This bracket holds a switch box over an actuator, in line with the shaft that drives it. Use that shaft's axis and the actuator's top face as datum. The box's flat underside must sit 42.5 mm up. It has four M6 threads on 50 x 36 mm, and a round hub of 20 mm that hangs 4 mm below it on the axis.

Two upright feet, 54 mm wide, stand on the actuator with their inner faces 102.5 mm apart. Until the bolts that hold it down are tight, each foot can slide 2.5 mm in or out. Each has two upright slots for M6 bolts, 16 mm either side of the centre line; the bolts go in from outside, 16 mm up. Between the feet the actuator's shaft turns with a position cap 40.4 mm across and 20 mm high, which people need to see. The load is the box's weight and whatever its cables pull. It is outdoors, near gas plant. Order quantity is 5,000 a year.

The box needs a level seat with open space beneath, so the bracket is a bridge: a flat top with a leg bent down at each end. It is stamped from 2 mm stainless 304, which stands the weather even where the black paint is scratched.

The top is 102.5 mm long, to fit between the feet, and its sides stay open so that the position cap can be seen. A 24 mm hole passes the box's hub with 2 mm to spare all round, and four 6.6 mm holes take the box's bolts from below. The top widens from 54 to 64 mm under the box.

The legs are 33 mm high and end 9.5 mm above the actuator. Nuts inside them would be awkward to hold, so each leg has two tapped M6 collars. Raised 1 mm inward from the sheet, they give 3 mm of thread where plain sheet would give 2.

CAD program (CadQuery, mm):

```python
"""Bracket."""

import cadquery as cq

CLEAR = {4: 4.5, 5: 5.5, 6: 6.6, 8: 9, 10: 11, 12: 13.5}
SHEET, BRACKET_W, BRACKET_L, BRACKET_H, LEG_H, BRACKET_HOLE, COLLAR_H = 2, 54, 102.5, 42.5, 33, 24, 1
LEG_BOLT_Y = 16
LEG_BOLT_Z = 16
BOX_BOLTS, SPARE_HOLES, WING_L, WING = (50, 36), (82, 24), 82, 5


def grid(dx, dy):
    return [(i * dx / 2, j * dy / 2) for i, j in ((-1, -1), (1, -1), (1, 1), (-1, 1))]


def channel(span, height, t, width):
    """Sheet bent down at both ends, its top on z = 0."""
    outer = (
        cq.Workplane("XY", origin=(0, 0, -height))
        .box(span, width, height, centered=(True, True, False))
        .edges("|Y and >Z")
        .fillet(2 * t)
    )
    inner = (
        cq.Workplane("XY", origin=(0, 0, -height))
        .box(span - 2 * t, width, height - t, centered=(True, True, False))
        .edges("|Y and >Z")
        .fillet(t)
    )
    return outer.cut(inner)


# the top is wider under the box
wings = (
    cq.Workplane("XY")
    .rect(WING_L, BRACKET_W + 2 * WING)
    .extrude(-SHEET)
    .edges("|Z")
    .chamfer(WING)
)

result = (
    channel(BRACKET_L, LEG_H, SHEET, BRACKET_W)
    .union(wings)
    .faces(">Z")
    .workplane(origin=(0, 0, 0))
    .hole(BRACKET_HOLE)
    .pushPoints(grid(*BOX_BOLTS))
    .hole(CLEAR[6])
    .pushPoints(grid(*SPARE_HOLES))
    .hole(CLEAR[5])
)

for x, y in grid(BRACKET_L, 2 * LEG_BOLT_Y):  # tapped collars
    plane = cq.Plane(origin=(x, y, LEG_BOLT_Z - BRACKET_H), xDir=(0, 1, 0), normal=(-x, 0, 0))
    collar = cq.Workplane(plane).circle(3 + SHEET / 2).extrude(SHEET + COLLAR_H)
    bore = cq.Workplane(plane).circle(3).extrude(SHEET + COLLAR_H)
    result = result.union(collar).cut(bore)
```
